Rails and a belt run along the front of a robot's beam. A cover has to keep dropped screws, dust and fingers away from them while a carriage moves behind it.

Datum: the middle of the plane on which the cover seats; x along the beam, z up, in mm.

- Two seat blocks, x 344 to 371 on each side, have M3 threads at x ±365, z ±16.
- End caps close the cover at x ±371.
- The carriage's arms reach round it, above and below; their near faces are at z ±41.
- The moving head passes 5.5 in front of the datum plane.
- Behind the plane, the carriage's face is at 10.5, with ribs up to 3.5 within z ±8.
- The carriage's plate is 7 thick and reaches to z ±48. Behind it, the beam's front edges lie 18.5 behind the plane, at z ±46 to ±51.
- A hand may push with 20 N at mid-length; the cover must not touch the carriage.

Quantity: 1,200 a year, used indoors.

The cover spans 730 mm between its screws and has only 3.5 mm to give. A flat strip 80 mm high and 2.5 mm thick would bend about 22 mm under 20 N.

Sloping the upper and lower edges back, with a small lip on each, raises the second moment from 104 to about 1,470 mm⁴. The same push then bends it 1.6 mm. The shape is constant over 742 mm, so it is extruded in 6063-T6.

The section is 80 mm high, which leaves 1 mm to each arm. Its front stands 2.5 mm ahead of the seat plane, 3 mm short of the head. The lips end 8.5 mm behind the plane, 2 mm short of the carriage's face, so 0.4 mm remains under the push.

Between each lip and the beam's edge lies a slot 10 mm wide, in which the carriage's plate runs, so the cover can't close it. A dropped M3 screw, under 6 mm across its head, would fall through the upper slot onto the rails and belt. The beam's designer is therefore asked for a lip above and below, 2 mm thick at z ±49 to ±51, that reaches 14 mm forward, to 4.5 mm behind the plane. It overlaps the cover's lip by 4 mm and clears the carriage by 1 mm. The beam ends at x ±344, so over the seat blocks the sheet caps of the columns beside it are asked to reach 13 mm further forward, to the same line. Screws and dust that fall from above then land on the cover's sloping edge and slide off in front. The cover relies on these lips and caps; without them it does not keep screws and dust out.

Fingers are not kept out. The carriage's arms are 7 mm thick and need a gap to run in, and a fingertip fits into the 9 mm that remain, whatever the shape of cover and beam. The lead engineer has to decide on an interlocked guard that keeps hands from the beam while the axes have power. Until the robot has one, this need is unmet and the robot must not run with people in reach.

Four 3.4 mm holes, drilled in a jig, are the only further work.

CAD program (CadQuery, mm):

```python
"""Beam cover. The plane on which it seats lies at y = 394.5; y points back, toward the carriage."""

import cadquery as cq

CLEAR = {3: 3.4, 4: 4.5, 5: 5.5, 6: 6.6, 8: 9}
HALF = 344
COLUMN_X = (HALF, 371)
COVER_Y, COVER_WALL, COVER_FLAT, COVER_HALF, COVER_EDGE = 392, 2.5, 25, 40, 399
COVER_SCREW_X, COVER_SCREW_Z = 365, 16

COVER_SKIN = [(COVER_Y, COVER_FLAT), (COVER_EDGE, COVER_HALF)]


def beam_cover_section():
    half = [
        *COVER_SKIN,
        (COVER_EDGE + 4, COVER_HALF),
        (COVER_EDGE + 4, COVER_HALF - 2),
        (COVER_EDGE + 1.8, COVER_HALF - 2),
        (COVER_Y + COVER_WALL, COVER_FLAT - 0.5),
    ]
    return [*half, *((y, -z) for y, z in reversed(half))]


cover = (
    cq.Workplane("YZ")
    .polyline(beam_cover_section())
    .close()
    .extrude(COLUMN_X[1], both=True)
    .faces("<Y")
    .workplane(origin=(0, COVER_Y, 0))
    .rarray(2 * COVER_SCREW_X, 2 * COVER_SCREW_Z, 2, 2)
    .hole(CLEAR[3])
)

result = cover
```
